- Holds two limit switches inside an actuator's tubular housing, at the places where a passing nut must press them.
- It lives in a groove 228.4 long, 1.5 deep and 17.9 wide at its inner face, under two lips. The groove's sides lean in by 16 degrees, and it is open only at the ends during assembly.
- From the groove's rear end, the plungers must stand at 10 and 217 mm.
- Each switch is 19.8 long and 6.4 thick, with two 2.35 mm holes 9.5 apart. Its plunger sits 2.5 mm off the middle between them, toward the nearer end of the groove. The plungers point sideways, toward a cam on the nut that passes 5.15 mm off the groove's middle. With the carrier pressed against the groove's other side, the holes must stand 2.6 mm off the middle, away from the cam.
- The nut's flat passes 7.7 mm above the carrier's inner face.
- Two wires, 1.5 mm thick, link the switches and must stay clear of the nut.
- 50,000 a year.

The plungers stand 207 mm apart, and one moulding sets that distance without any adjusting. Glass-filled PBT is stiff and takes up little water, so the distance holds.

The strip is 227.7 mm long, 17.4 wide and 1.1 thick. That leaves 0.35 mm at each end and lets it slide. Its edges lean with the groove, and both ends thin to 0.7 mm to lead it in.

Height is tight: the switch takes 6.4 of the 7.7 mm, which leaves no room for screw heads. Each switch sits on 0.4 mm pads over two 2.25 mm pins, whose ends are melted into heads 0.55 mm high. In all that makes 7.35 mm, so the nut passes with about 0.35 to spare.

Between the switches two ribs, 100 mm long and 2.9 apart, grip the two wires side by side, which together measure 3.0 mm.

The model, in build123d:

```python
"""Switch carrier. Slides in the housing's groove and sets the switches' plungers 207 mm apart; it lies along x, pins up.

x = 0 is the carrier's middle, 114.2 mm from the groove's rear end, and x runs toward the front end; z = 0 is its inner face. The plungers point to +y.

The pins are drawn as heat-staked into heads. As moulded, they stand a stub above the switches instead: stub = 1.25 draws that, with as much plastic as the head."""

from math import cos, radians, tan
from build123d import *

STROKE = 200
DRAFT_OUT = 1
DRAFT_LOW = 3.5
PAD_H = 12
HOUSING_R = 15
HOUSING_LEAN = 16
HOUSING_WALL = 1.6
GROOVE_LIP_X = 16.3
GROOVE_LIP_T = 1.1
SEAL_FITTED = 1
HOUSING_END = STROKE + 51
CAP_Z = HOUSING_END + SEAL_FITTED
CAP_SPIGOT_L = 11.6
NUT_Z = 19  # its rear face, drawn in
NUT_COLLAR = 13
CAM_LEAD = 3  # at each end of the stroke the plunger stands this far inside the collar's face, just on the flat
SWITCH_T = 6.4
SWITCH_PITCH = 9.5
PLUNGER_X = -2.5
SWITCH_X, SWITCH_Y = 13.8, -2.6  # middle of the case; its mounting holes
CARRIER_T, CARRIER_W, CARRIER_PLAY = 1.1, 17.4, 0.35  # its groove is 0.4 thicker and 0.5 wider
CARRIER_NOSE_L, CARRIER_NOSE_T = 3, 0.7
CARRIER_PIN_D, CARRIER_PAD_D, STAKE_D, STAKE_H = 2.25, 4.4, 3.6, 0.55
CHANNEL_W, CHANNEL_RIB, CHANNEL_H, CHANNEL_L = 2.9, 0.9, 2.2, STROKE / 2


def taper(length, angle):
    return abs(length) * tan(radians(angle))


PLUNGER_Z = (NUT_Z + CAM_LEAD, NUT_Z + NUT_COLLAR + STROKE - CAM_LEAD)  # rear and front
SWITCH_Z = (PLUNGER_Z[0] - PLUNGER_X, PLUNGER_Z[1] + PLUNGER_X)
CARRIER_X = GROOVE_LIP_X + GROOVE_LIP_T  # the plungers press it onto the lips and against the housing's side
CARRIER_Y = CARRIER_W / 2 + taper(CARRIER_X, HOUSING_LEAN) - (HOUSING_R - HOUSING_WALL) / cos(radians(HOUSING_LEAN))
CARRIER_L = CAP_Z - CAP_SPIGOT_L - PAD_H - 2 * CARRIER_PLAY
CARRIER_Z = PAD_H + CARRIER_PLAY + CARRIER_L / 2
UP = (Align.CENTER, Align.CENTER, Align.MIN)


def facing_rear(z):
    return Plane((0, 0, z), x_dir=(1, 0, 0), z_dir=(0, 0, -1))


def post(at, d, z0, z1, draft=0, mode=Mode.ADD):
    """A round boss or core: d across at z0, narrowing by the draft toward z1."""
    with Locations(Plane((*at, z0), x_dir=(1, 0, 0), z_dir=(0, 0, z1 - z0))):
        if draft:
            Cone(d / 2, d / 2 - taper(z1 - z0, draft), abs(z1 - z0), align=UP, mode=mode)
        else:
            Cylinder(d / 2, abs(z1 - z0), align=UP, mode=mode)


def rounded_box(width, height, radius, at=(0, 0), angle=0):
    with BuildSketch() as outline:
        with Locations(at):
            RectangleRounded(width, height, radius, rotation=angle)
    return outline.sketch


stub = 0

pad = CARRIER_X - SWITCH_X - SWITCH_T / 2
top = pad + SWITCH_T
with BuildPart() as carrier:
    extrude(facing_rear(0) * rounded_box(CARRIER_L, CARRIER_W, 1.5), CARRIER_T, taper=HOUSING_LEAN)  # its edges follow the housing's sides
    with BuildSketch(Plane.XZ):  # a nose at each end leads it into the groove
        for end, side in ((CARRIER_L / 2, 1), (-CARRIER_L / 2, -1)):
            Polygon(*[(end - side * CARRIER_NOSE_L, -CARRIER_T), (end, -CARRIER_T), (end, -CARRIER_NOSE_T)][::side], align=None)
    extrude(amount=CARRIER_W, both=True, mode=Mode.SUBTRACT)
    for at in ((z - CARRIER_Z + side * SWITCH_PITCH / 2, SWITCH_Y - CARRIER_Y) for z in SWITCH_Z for side in (1, -1)):
        post(at, CARRIER_PAD_D, 0, pad, DRAFT_LOW)
        post(at, CARRIER_PIN_D, pad, top)
        post(at, CARRIER_PIN_D if stub else STAKE_D, top, top + (stub or STAKE_H), 10 if stub else 45)
    for side in (1, -1):  # channel that grips the two wires
        extrude(rounded_box(CHANNEL_L, CHANNEL_RIB, 0.3, (0, side * (CHANNEL_W + CHANNEL_RIB) / 2)), CHANNEL_H, taper=DRAFT_OUT)

result = carrier.part
```
